Close the top of a machine column against falling powder. The column's sheet covers form an octagon 245 mm wide and 300 mm deep, from y -160 to 140 about the mast's axis, with 50 mm corners. Their upper edges lie in one plane with four pillars at x ±97, y -56 and 70, each with an M5 thread in its top. A belt pulley turns 8 mm below that plane. The lid comes off whenever the covers do, by someone on a ladder, and carries nothing but dust. Headroom above is ample. Powder guns with 100 kV work beside the column, so the lid must be earthed; it gets its earth from the pillars, zinc-plated hexagons 13 mm across flats. One per machine, 60 a year.

Pillars and cover edges already lie in one plane, so a flat sheet rests on all of them and needs no folded rim. A rim would also catch on the covers' outsides and hide a poor fit rather than cure it.

The outline follows the column exactly, 245 by 300 mm, with 4.5 mm rounded corners, so no edge stands out over someone's hands. The sheet is 1.5 mm DC01. It is held by four screws and borne all round, and the 8 mm to the pulley is far more than it will sag.

Four 6 mm holes take M5 screws with half a millimetre to spare on each side, enough for pillars that stand slightly off. Laser cutting is the only forming step; powder coating follows. Coated all over, the lid would be cut off from earth and could charge up and spark, so the underside is masked 18 mm wide round each hole. The pillars are 15 mm across corners and may stand half a millimetre off, so they still meet bare steel.

The part in FreeCAD (millimetres):

```python
"""Top cap."""

import math
import FreeCAD as App
import Part
from FreeCAD import Vector

SHEET_T = 1.5
COLUMN_W = 245
COLUMN_REAR = -160
CHAMFER = 50
COLUMN_FRONT = 140
SHELL_R = 3
PILLARS = [(x, y) for x in (-97, 97) for y in (-56, 70)]


def both_sides(half):
    return half + [(-c[0], *c[1:]) for c in reversed(half)]


def octagon(inset, corner_relief=0):
    """The column's outline, set in."""
    x, rear, front = COLUMN_W / 2 - inset, COLUMN_REAR + inset, COLUMN_FRONT - inset
    c = CHAMFER - inset * (2 - math.sqrt(2)) + corner_relief
    return both_sides([(x - c, rear), (x, rear + c), (x, front - c), (x - c, front)])


corners = [Vector(x, y, 0) for x, y in octagon(0)]
part = Part.Face(Part.makePolygon(corners + corners[:1])).extrude(Vector(0, 0, SHEET_T))
upright = [e for e in part.Edges if abs(e.CenterOfMass.z - SHEET_T / 2) < 0.01]
part = part.makeFillet(SHELL_R + SHEET_T, upright)

part = part.cut([Part.makeCylinder(6 / 2, SHEET_T + 2, Vector(x, y, -1)) for x, y in PILLARS])

result = part
Part.show(result)
```
